Dust and splashes should be kept off the keyhole of a cabinet lock by a small shutter that a finger can swing aside and that stays shut by itself. It turns on an M4 screw in the lever's face; the keyhole, 14 mm across, is centred 34 mm from that screw, and the lever's flat face ends about 9 mm beyond the screw on the other side. A spring draws the screw's head inward with about 7 N, and the face gets a recess 0.5 mm deep with a sloping edge, cut to suit the shutter. It is exposed to splashing water, and 60,000 pieces are needed a year.

The shutter is rubbed by fingers and slides on the lever's face, so a coating would wear off. Stainless 304 strip needs none. It is pierced and blanked in one die and tumbled to take off the burr.

The outline is a strip with round ends, 49 x 16.5 mm. Its long end reaches 42 mm from the screw and covers the keyhole with at least 1 mm all round. The tail is 7 mm, which keeps the recess on the flat face.

At 1 mm thick, half of the edge sinks into the recess and locks the shutter in place, while the other half stands proud for a finger to push. The hole is 4.2 mm, so it turns freely on the screw.

The part in CadQuery (millimetres):

```python
"""Cover."""

import cadquery as cq

COVER_W = 16.5
COVER_T = 1
COVER_REACH = 42
COVER_TAIL = 7
COVER_M = 4

result = (
    cq.Workplane("XY")
    .center((COVER_REACH - COVER_TAIL) / 2, 0)
    .slot2D(COVER_REACH + COVER_TAIL, COVER_W)
    .extrude(COVER_T)
    .cut(cq.Workplane("XY").circle(COVER_M / 2 + 0.1).extrude(COVER_T))
)
```
